Through a robot's forearm a hollow shaft carries 1.9 N m, 3 at the peak, at 2,930 rpm from a belt pulley to a gear at the wrist, while an 8 mm shaft turns inside it at 4,460 rpm in three bushes made for a 12 mm bore. Measured from the wrist centre, the gear's 15 mm bore covers 26 to 40 mm and its bearing is centred at 24.5 mm; a bearing of 17 mm bore stands at 684 mm, a clamping pulley of 16 mm bore from 818 to 836 mm, and a bearing of 15 mm bore from 837 to 844 mm. The shaft is pushed in from the wrist end, through the 17 mm bearing; 1,500 a year.

Whirling matters more than torque here. A tube of 17 mm outside and 12 mm inside, with the inner shaft's weight on it, whirls no lower than about 4,800 rpm over the 660 mm span, well above its own 2,930 and still above the inner shaft's 4,460. Under 3 N m it winds up by only about 0.3°.

The bore is used as drawn. Drilling 818 mm deep would be slow, and precision tube already comes at 12 mm. S355 is enough for the load.

Because the tube enters rear end first, its diameters fall toward the back: 17 mm for most of its length, ground to slide in the middle bearing, then 16 mm for the pulley and 15 mm for the last bearing. That last seat is 0.02 mm under size, for bonding. The front end is ground 0.022 mm over 15 mm, so that the gear presses on and needs no key in a wall of 1.5 mm.

The part in FreeCAD (millimetres):

```python
"""Bend tube."""

import FreeCAD as App
import Part
from FreeCAD import Vector

FOREARM = 795
PRESS = 0.022  # interference of a small ground press fit, twice its tolerance
SEAT = 0.011  # interference of a bearing's tight seat, and play of a ground one that slides
BOND = 0.02  # play of a seat that is held by retaining compound
COLLAR = 11  # from a motor's face to the shoulder on its shaft
PULLEY_BACK = 10
BEND_LOCK_BORE = 16  # the slit taper bush of a keyless pulley
BELT_COVER_Y = 42
MOTOR_PLATE_T = 8
BEND_SEAT_T = 4


def half_section(corners):
    """The face of a round body from its corners (diameter, z)."""
    points = [Vector(d / 2, 0, z) for d, z in corners]
    return Part.Face(Part.makePolygon(points + points[:1]))


def steps(z, *lands, lead=0.5, bore=False):
    """Corners of a stepped shaft or bore that starts at z; each land is (diameter, the z where it ends). Outer edges get a lead-in."""
    corners, side = [], -1 if bore else 1
    for k, (d, end) in enumerate(lands):
        proud = [n in (-1, len(lands)) or side * (d - lands[n][0]) > 4 * lead for n in (k - 1, k + 1)]
        corners += [(d - 2 * side * lead, z), (d, z + lead)] if proud[0] else [(d, z)]
        corners += [(d, end - lead), (d - 2 * side * lead, end)] if proud[1] else [(d, end)]
        z = end
    return corners


BELT_REACH = COLLAR + PULLEY_BACK  # from a motor's face to the middle of its belt
BEND_PULLEY_Y = BELT_COVER_Y + BEND_SEAT_T + MOTOR_PLATE_T - BELT_REACH
TUBE_END = FOREARM + BELT_COVER_Y + 7
BEND_TUBE_BORE = 12

outside = steps(26, (15 + PRESS, 40), (17 - SEAT, FOREARM + BEND_PULLEY_Y - PULLEY_BACK),
                (BEND_LOCK_BORE, FOREARM + BELT_COVER_Y), (15 - BOND, TUBE_END), lead=0.15)
inside = steps(26, (BEND_TUBE_BORE, TUBE_END), bore=True)

result = half_section(outside + inside[::-1]).revolve(Vector(0, 0, 0), Vector(0, 0, 1), 360)
Part.show(result)
```
